- Joins one winding lead to a diode and a thyristor, all by soldering.
- Datum: the shaft axis, with 0° through the diode. All three conductors run parallel to the shaft.
- Diode pin: 1.8 mm, radius 46, 0°.
- Thyristor pin: 2.4 mm, radius 34.5, 30°. It may stand 0.7 mm off either way along the circle.
- Winding lead: 3.9 mm, radius 35, −11°.
- The lead carries 53 A rms at the rated output of 71 A, and 70 A rms at top speed, where the output reaches 95 A. Diode and thyristor each take alternate half-waves, 37 A rms and at top speed 50 A.
- A round circuit board of radius 30 must lift out past the link.
- Live fins of another potential begin at radius 44, from 17° onward.
- An insulating post, 5 mm across, supports the link from below at radius 35, 8°.
- Three in each machine, 60,000 a year.

Three points in one plane need only a flat piece, so it is blanked from 1.5 mm copper strip and tinned for soldering.

A band 10 mm wide follows the circle in straight runs, with its corners at radius 31 and 41. Between corners the inner edge comes in to radius 30.5. That keeps it 0.5 mm outside the board and 3 mm inside the fins. An arm of the same width runs out to the diode. The section is 15 mm², so even the lead's whole 70 A at top speed gives only 4.7 A/mm².

The holes for diode pin and lead are 0.3 mm larger than what passes through them. The thyristor's hole is a slot, 4.1 mm long along the circle and 2.7 mm wide, which takes up the pin's wander. Beside the slot about 7 mm of copper is left, or 11 mm².

Outer corners are rounded by 2 to 3 mm.

The part in CadQuery (millimetres):

```python
"""Phase link. Joins a phase lead to its diode's anode and its thyristor's cathode."""

from math import cos, radians, sin
import cadquery as cq

LEAD_R = 35
LEAD_D = 3.9
THYRISTOR_STEP = 30
LEAD_STEP = -11
DIODE_R = 46
THYRISTOR_R = 31
PIN_OFFSET = 3.5
DIODE_PIN = 1.8
CATHODE_PIN = 2.4
LINK_T = 1.5
LINK_IN = 31
LINK_W = 10
PIN_PLAY = 0.3
PIN_SLIDE = 1.4


def polar(r, angle):
    return r * cos(radians(angle)), r * sin(radians(angle))


LINK_HOLES = [((DIODE_R, 0), DIODE_PIN + PIN_PLAY), (polar(LEAD_R, LEAD_STEP), LEAD_D + PIN_PLAY)]
AT_CATHODE = polar(THYRISTOR_R + PIN_OFFSET, THYRISTOR_STEP)


def link_corners():
    """A band that passes outside the board, with an arm to the diode."""
    half, outer = LINK_W / 2, LINK_IN + LINK_W
    arm = [(outer - 0.5, -half, 2), (DIODE_R + half, -half, 3), (DIODE_R + half, half, 3), (outer - 0.5, half, 2)]
    band = [(outer, 20), (outer, 40), (LINK_IN, 40), (LINK_IN, 20), (LINK_IN, 0), (LINK_IN, -20), (outer, -20)]
    return arm + [(*polar(r, a), 3) for r, a in band]


corners = link_corners()
link = cq.Workplane("XY").polyline([p[:2] for p in corners]).close().extrude(LINK_T)
for u, v, radius in corners:
    link = link.edges(cq.selectors.NearestToPointSelector((u, v, LINK_T / 2))).fillet(radius)

link = (
    link.faces(">Z")
    .workplane(origin=(0, 0, 0))
    .pushPoints([AT_CATHODE])
    .slot2D(PIN_SLIDE + CATHODE_PIN + PIN_PLAY, CATHODE_PIN + PIN_PLAY, THYRISTOR_STEP + 90)
    .cutThruAll()
)
for at, d in LINK_HOLES:
    link = link.faces(">Z").workplane(origin=(0, 0, 0)).pushPoints([at]).hole(d)

result = link
```
